- Left half of the rear bumper of a 23 t mining vehicle. Heights are from the floor; lengths run forward from the bumper's rear face.
- It meets the right half on the centre line, and is welded to it.
- Two 20 mm towing lugs will be welded to the rear face, at 790 and 890 high, out to 260 mm from the centre line.
- Behind the rear face: a 40 mm rib at 840 high, which takes the towing pull, and a 10 mm top plate whose upper face is at 950.
- Side: the outer face lies 1,104 mm from the centre line, under a removable guard that reaches to 500 forward. The guard needs M10 threads 525 forward, at 690 and 890 high.
- The tail's underside slopes at 15°: 711 high at 130 forward, 599 at 550.
- It rubs along rock walls when the vehicle turns.
- 60 a year.

Rubbing along rock decides the form: one continuous skin round the corner, with no seam to catch. It is a 10 mm S235 plate, cut flat and bent twice.

Two 45° bends make a corner 100 mm deep each way. The plate then slides off a wall where a square corner would dig in, and the tail sweeps a little less when turning.

The top edge is level at 950 mm for the top plate. Along the side the lower edge follows the 15° underside. From 130 mm forward to the rear it stays level at 711 mm, so the rear face is 239 mm high and covers the towing rib at 840.

The side runs 550 mm forward and gives the guard 50 mm of overlap. At 10 mm the plate holds M10 threads directly, so the guard's bolts need no nuts behind.

CAD program (CadQuery, mm):

```python
"""Left bumper. x to the right, y forward, z up; origin on the floor under the vehicle's centre hinge, so the rear face is at y = -4580."""

from math import radians, tan
import cadquery as cq

GUARD = 6
WEB = 10
BEND_RADIUS = 16
SIDE_X = 1110
GUARD_BOTTOM = 360
RAMP_Y = -3140
RAMP = 15
BUMPER_Y, BUMPER_TOP, BUMPER_START, BUMPER_CORNER = -4580, 950, -4030, 100
GUARD_BOLTS = [(BUMPER_START - 25, 690), (BUMPER_START - 25, 890)]


def ramp_z(y):
    """The underside of the rising tail."""
    return GUARD_BOTTOM + (RAMP_Y - y) * tan(radians(RAMP))


side = -1

x, bottom, knee = side * (SIDE_X - GUARD), ramp_z(BUMPER_START), BUMPER_Y + BUMPER_CORNER + 30
miter = WEB * tan(radians(45 / 2))

# The two 45 degree bends, outside and inside the sheet
outer = [(x - side * BUMPER_CORNER, BUMPER_Y), (x, BUMPER_Y + BUMPER_CORNER)]
inner = [
    (x - side * WEB, BUMPER_Y + BUMPER_CORNER + miter),
    (x - side * (BUMPER_CORNER + miter), BUMPER_Y + WEB),
]

bumper = (
    cq.Workplane("XY", origin=(0, 0, bottom))
    .polyline([
        (0, BUMPER_Y),
        *outer,
        (x, BUMPER_START),
        (x - side * WEB, BUMPER_START),
        *inner,
        (0, BUMPER_Y + WEB),
    ])
    .close()
    .extrude(BUMPER_TOP - bottom)
)
for corners, radius in ((outer, BEND_RADIUS + WEB), (inner, BEND_RADIUS)):
    for px, py in corners:
        middle = (px, py, (bottom + BUMPER_TOP) / 2)
        bumper = bumper.edges(cq.selectors.NearestToPointSelector(middle)).fillet(radius)

# The underside follows the rising tail up to the knee, then runs level
underside = (
    cq.Workplane("YZ")
    .polyline([
        (BUMPER_START, bottom),
        (knee, ramp_z(knee)),
        (BUMPER_Y, ramp_z(knee)),
        (BUMPER_Y, bottom),
    ])
    .close()
    .extrude(x)
)
bolt_holes = (
    cq.Workplane("YZ", origin=(x, 0, 0))
    .pushPoints(GUARD_BOLTS)
    .circle(10 / 2)
    .extrude(-side * WEB)
)

result = bumper.cut(underside).cut(bolt_holes)
```
